Grease nipples on our grapple get knocked off by stones and branches. Each needs something welded round it that takes the blow and still lets a grease gun on.

The nipple is M8 x 1, has a 9 mm hexagon and stands 10 mm above the crown of a round boss. The gun's coupler is 15 mm in diameter. Bosses are 52, 56 and 59 mm in diameter, and the shortest is only 30 mm long; the guard may not overhang its ends, where other parts rub. One guard should suit them all. There are seven on a grapple, 2,100 a year.

A ring protects from every side and is quick to turn from S355 tube. Its 18 mm bore leaves 1.5 mm all round the coupler. It stands 11 mm above the boss, 1 mm higher than the nipple, so a flat blow lands on the ring. The outside is 28 mm, which stays inside the shortest boss and gives a 5 mm wall. The outer rim is rounded to 3 mm, so that branches slide off.

The foot is milled to a saddle of 59 mm diameter, the largest boss. On the 52 mm bosses that leaves a gap of about 0.6 mm at the sides, which the weld fills. So one part serves all seven places.

The part in build123d (millimetres):

```python
"""Nipple guard. z = 0 is the crown of the boss that it is welded on."""

from build123d import *

BOSS_D = 59
GUARD_D, GUARD_BORE, GUARD_H, GUARD_EDGE, GUARD_SKIRT = 28, 18, 11, 3, 4


def half_section(points):
    """What is revolved about z, from points (diameter, z)."""
    with BuildSketch(Plane.XZ, mode=Mode.PRIVATE) as half:
        Polygon(*[(d / 2, z) for d, z in points], align=None)
    return half.sketch


def ring(d0, d1, start, width):
    return half_section([(d0, start), (d1, start), (d1, start + width), (d0, start + width)])


with BuildPart() as guard:
    revolve(ring(GUARD_BORE, GUARD_D, -GUARD_SKIRT, GUARD_SKIRT + GUARD_H))
    fillet(guard.edges().group_by(Axis.Z)[-1].sort_by(SortBy.RADIUS)[-1], GUARD_EDGE)
    with BuildSketch(Plane.YZ), Locations((0, -BOSS_D / 2)):
        Circle(BOSS_D / 2)
    extrude(amount=GUARD_D, both=True, mode=Mode.SUBTRACT)

result = guard.part
```
